- The removable rear cheek of a planet cage. It holds the rear ends of three planet pins and ties them to the cage's posts.
- Datum: the posts' end face and the cage's axis.
- Pins: 6.02 mm, on a 16.8 mm radius at 30, 150 and 270 degrees, standing 3 mm proud of the datum. Any cover must go onto any cage.
- Posts: three steel wedges centred on 90, 210 and 330 degrees, left between bays 19.4 mm wide, out to a 22.5 mm radius. They may be drilled 8 mm deep.
- An 18.2 mm sun gear passes through the middle.
- Another carrier turns 3.6 mm behind the datum and floats 0.25 mm each way; ring teeth stand at a 24.65 mm radius.
- At peak it carries half of 70 N m. Grease all round.
- 2,000 a year.

I make it a flat ring, 45 mm outside and 3 mm thick, turned from tempered 42CrMo4. That leaves 0.6 mm to the carrier behind, and 0.35 mm when it floats fully forward. The 19 mm bore clears the sun by 0.4 mm all round.

The pins press into three 6 H6 holes. They stand 29.1 mm apart, and covers must interchange, so each hole is held in a 0.012 mm position zone. All holes are made in one clamping, and the pin holes are trued before reaming.

Screws alone would leave the torque to friction. Each post therefore gets one countersunk M3 and one 3 mm spring pin, on an 18 mm radius, 11 degrees to either side of the post's middle. A spring pin carries 35 N m / (3 × 18 mm) = 650 N. Countersinking keeps the heads below the rear face, where the gap is small. The pin holes have 0.3 mm lead-ins on the seating side, where the planet pins enter.

The part in build123d (millimetres):

```python
"""Cage cover."""

from build123d import *

LEAD = 0.5  # the holes are cut so far past the far face
SMALL_LEAD = 0.3
MODULE = 0.7
RING_TEETH = 72
OUTPUT_SUN_TEETH = 24
OUTPUT_PLANET_TEETH = (RING_TEETH - OUTPUT_SUN_TEETH) // 2
PLANETS, FIRST_PLANET = 3, 30
OUTPUT_ORBIT = MODULE * (OUTPUT_SUN_TEETH + OUTPUT_PLANET_TEETH) / 2
OUTPUT_PIN_D = 6
CAGE_D = 45
CAGE_BORE = 19
CHEEK = 3
POST_RADIUS, POST_SPREAD = 18, 11  # screw and pin stand so many degrees to each side of the post's middle
COVER_CLEAR_D = 3.4
COVER_SINK_D = 6.9
COVER_PIN_D = 3
FIRST_POST = FIRST_PLANET + 180 / PLANETS


def half_section(*corners):
    """The sketch of a turned piece, from corners given as (diameter, z)."""
    with BuildSketch(Plane.XZ) as section:
        with BuildLine():
            Polyline([(d / 2, z) for d, z in corners], close=True)
        make_face()
    return section.sketch


with BuildPart() as cover:
    revolve(half_section((CAGE_BORE, 0), (CAGE_D, 0), (CAGE_D, CHEEK), (CAGE_BORE, CHEEK)), Axis.Z)
    chamfer(cover.edges().filter_by(GeomType.CIRCLE), SMALL_LEAD)
    with PolarLocations(OUTPUT_ORBIT, PLANETS, FIRST_PLANET), Locations(Rot(180, 0, 0)):
        CounterSinkHole(OUTPUT_PIN_D / 2, OUTPUT_PIN_D / 2 + SMALL_LEAD, CHEEK + LEAD, 90)
    with Locations((0, 0, CHEEK)):
        with PolarLocations(POST_RADIUS, PLANETS, FIRST_POST - POST_SPREAD):
            CounterSinkHole(COVER_CLEAR_D / 2, COVER_SINK_D / 2, CHEEK + LEAD, 90)
        with PolarLocations(POST_RADIUS, PLANETS, FIRST_POST + POST_SPREAD):
            CounterSinkHole(COVER_PIN_D / 2, COVER_PIN_D / 2 + SMALL_LEAD, CHEEK + LEAD, 90)

result = cover.part
```
